No joint on the robot sits nearer to the arc than the one behind the tool flange. Its reducer is bare there and needs a cover that also holds an outer seal.

Measure forward from the front face of the reducer's flange, which is 62 mm across. A fixed nose, 47 mm in diameter, stands 11 mm out. Inside it turns the 40 mm output, at up to 100 rpm. The tool flange, 64 mm across, turns with it and begins at 16.5 mm. The seal is 40 × 47 × 4. Six M3 screws on a 56 mm circle, at ±45°, ±90° and ±135°, hold the reducer and can hold your piece too.

At 0° a flat key 4 mm wide must drop in from the front, to mark the joint's zero. It comes through a notch in the tool flange's rim, which reaches in to 29 mm radius. The only loads are knocks and spatter. Yearly need: 300.

Nose and seal share one outside diameter, so a single 47 mm bore slips over the nose for 11 mm and takes the pressed seal in front of it. The nose centres the seal on the output.

The collar is turned from 6061-T6 tube and painted. Its length of 16 mm covers nose and seal and leaves 0.5 mm to the turning flange, a narrow gap that keeps most spatter off the lip.

The reducer's own screws pass through it, so it needs no others. Their heads sit in 6 mm counterbores at 28 mm radius, which asks for 62 mm; an outside diameter of 66 leaves 2 mm of wall outside them. Toward the bore 1.5 mm is left, and the edge chamfers thin both walls to 1 mm at the front face. The counterbores are sunk 3.5 mm, so a 3 mm head stays below the face and clear of the flange.

The key's notch is 4 mm wide and 6 deep and runs out to the rim at 0°, where there is no screw.

The model, in FreeCAD:

```python
"""Hand collar. Covers the J6 reducer and holds its outer seal."""

import math
import FreeCAD as App
import Part
from FreeCAD import Vector


def polar(radius, angle):
    return radius * math.cos(math.radians(angle)), radius * math.sin(math.radians(angle))


CLEAR = {3: 3.4, 4: 4.5, 5: 5.5, 6: 6.6, 8: 9, 10: 11, 12: 13.5}
COUNTERBORE = {3: 6, 4: 8, 5: 10, 6: 11, 8: 15, 10: 18, 12: 20}
WAVE17 = dict(nose_d=47, case_bolts=[polar(28, s * a) for s in (1, -1) for a in (45, 90, 135)])
COLLAR_D, COLLAR_LONG, COLLAR_SEAT = 66, 16, 12.5
MARK = 4


def bore(at, d, depth, points):
    return [Part.makeCylinder(d / 2, depth, Vector(x, y, at - depth)) for x, y in points]


def zero_mark(at, deep, x):
    """A notch with a round inner end, running out through the rim along +x."""
    r = MARK / 2
    end = x + 2 * MARK
    a, b = Vector(x, r, at - deep), Vector(x, -r, at - deep)
    c, d = Vector(end, -r, at - deep), Vector(end, r, at - deep)
    notch = Part.Wire([
        Part.Arc(a, Vector(x - r, 0, at - deep), b).toShape(),
        Part.LineSegment(b, c).toShape(),
        Part.LineSegment(c, d).toShape(),
        Part.LineSegment(d, a).toShape(),
    ])
    return Part.Face(notch).extrude(Vector(0, 0, 2 * deep))


def spin(*profile):
    """Revolves (diameter, z) corners about z."""
    corners = [Vector(d / 2, 0, z) for d, z in profile]
    half = Part.Face(Part.makePolygon(corners + corners[:1]))
    return half.revolve(Vector(0, 0, 0), Vector(0, 0, 1), 360)


d, long = WAVE17["nose_d"], COLLAR_LONG
part = spin((d + 1, 0), (COLLAR_D, 0), (COLLAR_D, long - 1), (COLLAR_D - 2, long), (d + 1, long), (d, long - 0.5), (d, 0.5))
part = part.cut(bore(long, CLEAR[3], long, WAVE17["case_bolts"]))
part = part.cut(bore(long, COUNTERBORE[3], long - COLLAR_SEAT, WAVE17["case_bolts"]))
part = part.cut(zero_mark(long, 6, COLLAR_D / 2 - 2))

result = part.removeSplitter()
Part.show(result)
```
